Design the space bar of a keyboard with 19.05 mm key pitch. It fills the width of eight keys.

- It rides on three stems in line: a switch in the middle and a guide 57.15 mm to each side.
- Each stem ends in a cross, 4 mm over its arms, 1.2 mm thick and 3.6 mm high, standing on a shoulder. All three shoulders are level.
- The stems sink 4 mm into 6.8 mm square openings. The lids round them are 11 mm square at shoulder height and 14 mm square 5.6 mm lower.
- Keys one pitch away must not rub on it.
- It sinks into an opening in the key plate, 153.4 by 20.05 mm and centred on the middle stem. The plate's top is 0.3 mm above the shoulders.
- The rod that links the guides runs under the bar's front edge. The rod and its lugs stay at least 4.6 mm below the shoulders' rest height.
- Thumbs strike it anywhere along its length, from the side as often as from above.
- A hand may lean on it with 100 N, at the very end too.
- 3,000 a year, at low tooling cost.

The worst load is 100 N at the end. The bar is 151.55 mm long, 0.85 mm less than eight pitches, so each end overhangs its outer stem by 18.6 mm. That gives 1,860 N·mm.

A channel open below is the stiff shape that also moulds in a simple two-part tool. With a 1.3 mm wall and 10.2 mm height its section modulus is about 62 mm³, so the stress is about 30 MPa. ABS yields near 40.

The foot is 18.2 mm wide and the sides slope inwards. The top is flat along its length, because the thumb lands anywhere, and its edges are rounded by 2 mm for strokes from the side.

Three 5.5 mm bosses stand on the stems' shoulders and clear the 6.8 mm openings. Their cross sockets are 0.1 mm oversize, with small ribs that bite 0.1 mm into each stem and grip it. The end load pulls up to 33 N on that grip, which is to be tested.

The part in FreeCAD (millimetres):

```python
"""Space bar."""

import math

import FreeCAD as App
import Part
from FreeCAD import Vector

pitch = 19.05
space_keys = 8
cap_base, cap_top, cap_h, cap_dish = 18.2, 12.7, 11, 0.8
cap_wall = 1.3
boss_d = 5.5
cross = (4, 1.2)
rib_r, rib_bite = 0.4, 0.1  # crush ribs in each socket
guide_x = 3 * pitch
up = Vector(0, 0, 1)


def plus(grow, height, shrink):
    """The cross of a key's stem."""
    length, width = (cross[0] + grow) / 2, (cross[1] + grow) / 2
    r = 0.3
    tip, side, inner = length - r, width - r, width + r

    def slope(x, y, dx, dy):
        return Part.makeLine(
            Vector(x, y, 0), Vector(x + dx * shrink, y + dy * shrink, height)
        )

    quarter = [
        slope(length, -side, -1, 0).extrude(Vector(0, 2 * side, 0)),
        slope(length, side, -1, 0).revolve(Vector(tip, side, 0), up, 90),
        slope(tip, width, 0, -1).extrude(Vector(inner - tip, 0, 0)),
        slope(inner, width, 0, -1).revolve(
            Vector(inner, inner, 0), Vector(0, 0, -1), 90
        ),
        slope(width, inner, -1, 0).extrude(Vector(0, tip - inner, 0)),
        slope(width, tip, -1, 0).revolve(Vector(side, tip, 0), up, 90),
    ]
    walls = [
        wall.rotated(Vector(0, 0, 0), up, turn)
        for turn in (0, 90, 180, 270)
        for wall in quarter
    ]
    ends = []
    for z in (0, height):
        edges = [
            e for wall in walls for e in wall.Edges if abs(e.CenterOfMass.z - z) < 0.01
        ]
        ends.append(Part.Face(Part.Wire(edges)))
    return Part.Solid(Part.Shell(walls + ends))


def rounded_rect(length, width, r, z):
    x, y = length / 2 - r, width / 2 - r
    arcs = [
        Part.makeCircle(r, Vector(cx, cy, z), up, start, start + 90)
        for cx, cy, start in ((x, y, 0), (-x, y, 90), (-x, -y, 180), (x, -y, 270))
    ]
    edges = []
    for arc, following in zip(arcs, arcs[1:] + arcs[:1]):
        line = Part.makeLine(arc.Vertexes[-1].Point, following.Vertexes[0].Point)
        edges += [arc, line]
    return Part.Wire(edges)


extra = (space_keys - 1) * pitch
stems = [-guide_x, 0, guide_x]


def body(inset, edge):
    sections = []
    for z, size, r in ((0, cap_base, 1.6), (cap_h, cap_top, 3.6)):
        sections.append(
            rounded_rect(size + extra - 2 * inset, size - 2 * inset, r - inset, z)
        )
    top = cap_h - cap_dish - inset
    above = Part.makeBox(
        2 * (cap_base + extra),
        2 * cap_base,
        cap_h,
        Vector(-(cap_base + extra), -cap_base, top),
    )
    solid = Part.makeLoft(sections, True).cut(above)
    rim = [e for e in solid.Edges if e.CenterOfMass.z > top - 0.01]
    return solid.makeFillet(edge, rim)


roof = cap_h - cap_dish - cap_wall
cap = body(0, 2).cut(body(cap_wall, 0.5))

# the boss's foot seats on the stem's shoulder
boss_h = roof + 0.5
boss_top = boss_d / 2 + boss_h * math.tan(math.radians(1))
bosses = [Part.makeCone(boss_d / 2, boss_top, boss_h, Vector(x, 0, 0)) for x in stems]
cap = cap.fuse(bosses)
around = App.BoundBox(
    -guide_x - 1, -1, roof - 0.1, guide_x + 1, 1, roof + 0.1
)
cap = cap.makeFillet(0.4, [e for e in cap.Edges if around.isInside(e.CenterOfMass)])

rib_y = cross[1] / 2 + rib_r - rib_bite
shrink = roof * math.tan(math.radians(0.6))
socket = plus(0.1, roof, shrink)
for turn in (0, 90, 180, 270):
    for y in (-rib_y, rib_y):
        rib = Part.makeCone(rib_r, rib_r + shrink, roof, Vector(cross[0] / 3, y, 0))
        socket = socket.cut(rib.rotated(Vector(0, 0, 0), up, turn))
for x in stems:
    cap = cap.cut(socket.translated(Vector(x, 0, 0)))

result = cap
Part.show(result)
```
